The pilot's camera on our small drone has to tilt by hand from level to 30 degrees up, stay where it is put, and stop at both ends. Please design its bracket.

Take the camera's pivot as datum. The camera is 14 mm wide and 12 mm high, its back lies 6 mm behind the pivot, and it has an M2 thread 3.5 mm deep in each side, on the pivot. It weighs about 3 g. A damped platform lies above, with its underside 9.2 mm over the pivot. Two M2 screws, 10 mm long, go up through it, 11.3 mm behind the pivot and 3 mm to each side. They must reach 3 mm into threads that start 1.5 mm above the platform's underside.

The frame's edge is 15.5 mm behind the pivot and does not move with the platform, which sways by about 1.5 mm. The camera's lead leaves at the back. Fifty a year; crashes happen.

Friction can hold a 3 g camera, so the bracket is a fork: two 2.4 mm cheeks that the side screws squeeze on the case. A 5 mm screw then enters the camera by 2.6 mm. PA12 gives enough to be squeezed and survives knocks. It is printed from powder on its back, so that both cheeks are built upright and parallel.

Each cheek has a 2 mm lug behind the camera. Its lower face is upright, 6 mm behind the pivot, and meets the camera's back at level. Above a knee it slopes by 30 degrees and meets the same back at full tilt.

A block joins the cheeks under the platform. It is 5.5 mm high, so a 10 mm screw passes it and the 1.5 mm platform and reaches 3 mm beyond. The bracket ends 14 mm behind the pivot, 1.5 mm short of the frame, so it may just touch at full sway. Small chamfers at the front of the cheeks lead the camera in.

The part in FreeCAD (millimetres):

```python
"""Camera bracket. Origin: the middle of the flight camera's pivot."""

import math
import FreeCAD as App
import Part
from FreeCAD import Vector

PLATE_TOP = 25
M2_CLEAR = 2.2
LEAD_IN = 0.3  # sets the chamfers at the front of the fork
CAGE_H = 10
PLATFORM_UNDER = PLATE_TOP + CAGE_H
MOUNT_X, MOUNT_Y = 3, -31.7  # screws through bracket and platform
PIVOT_Y, PIVOT_Z, TILT_MAX = -43, 25.8, 30
CAMERA_W = 14
CAMERA_BACK = 6
CHEEK_T, CHEEK_R, CHEEK_EDGE, BRACKET_BACK, CHEEK_NOTCH = 2.4, 4.3, 0.7, 14, (2.4, 4)
WEB_FRONT, WEB_UNDER, WEB_TOP = 8.8, 3.7, 5.2
STOP_W = 2
MOUNT_SCREWS = [(MOUNT_X, MOUNT_Y), (-MOUNT_X, MOUNT_Y)]

inner, tilt = CAMERA_W / 2, math.radians(TILT_MAX)
knee = -CAMERA_BACK * math.tan(tilt / 2)

# cheek
sides = Part.makePolygon([
    Vector(inner, 0, -CHEEK_R),
    Vector(inner, BRACKET_BACK, -CHEEK_R),
    Vector(inner, BRACKET_BACK, WEB_TOP),
    Vector(inner, WEB_FRONT, WEB_TOP),
    Vector(inner, 0, CHEEK_R),
])
nose = Part.Arc(Vector(inner, 0, CHEEK_R), Vector(inner, -CHEEK_R, 0), Vector(inner, 0, -CHEEK_R)).toShape()
cheek = Part.Face(Part.Wire(sides.Edges + [nose])).extrude(Vector(CHEEK_T, 0, 0))
outer_edges = [e for e in cheek.Edges if e.CenterOfMass.x > inner + CHEEK_T - 0.01]
cheek = cheek.makeFillet(CHEEK_EDGE, outer_edges)
cheek = cheek.cut(Part.makeCylinder(M2_CLEAR / 2, CHEEK_T + 2, Vector(inner - 1, 0, 0), Vector(1, 0, 0)))

# leads the camera in
lead_in = Part.Face(Part.makePolygon([
    Vector(inner, -CHEEK_R, -CHEEK_R),
    Vector(inner + 2 * LEAD_IN, -CHEEK_R, -CHEEK_R),
    Vector(inner, -CHEEK_R + 4 * LEAD_IN, -CHEEK_R),
    Vector(inner, -CHEEK_R, -CHEEK_R),
])).extrude(Vector(0, 0, 2 * CHEEK_R))
cheek = cheek.cut(lead_in)

# the camera's back meets this lug at both ends of its tilt
slope_top = (WEB_FRONT, knee + (WEB_FRONT - CAMERA_BACK) / math.tan(tilt))
lug_points = [
    (CAMERA_BACK, -CHEEK_R),
    (BRACKET_BACK, -CHEEK_R),
    (BRACKET_BACK, WEB_TOP),
    (WEB_FRONT, WEB_TOP),
    slope_top,
    (CAMERA_BACK, knee),
    (CAMERA_BACK, -CHEEK_R),
]
lug = Part.Face(Part.makePolygon([Vector(inner - STOP_W, y, z) for y, z in lug_points])).extrude(Vector(STOP_W, 0, 0))
cheek = cheek.fuse(lug).removeSplitter()
bracket = cheek.fuse(cheek.mirror(Vector(0, 0, 0), Vector(1, 0, 0)))

notch_y, notch_z = CHEEK_NOTCH
bracket = bracket.cut(Part.makeBox(
    2 * (inner + CHEEK_T), notch_y, notch_z,
    Vector(-inner - CHEEK_T, BRACKET_BACK - notch_y / 2, -notch_z / 2),
))

web_h = PLATFORM_UNDER - PIVOT_Z - WEB_UNDER
web = Part.makeBox(CAMERA_W, BRACKET_BACK - WEB_FRONT, web_h, Vector(-inner, WEB_FRONT, WEB_UNDER))
bracket = bracket.fuse(web).removeSplitter()
for x, y in MOUNT_SCREWS:
    bracket = bracket.cut(Part.makeCylinder(M2_CLEAR / 2, web_h + 2, Vector(x, y - PIVOT_Y, WEB_UNDER - 1)))

result = bracket
Part.show(result)
```
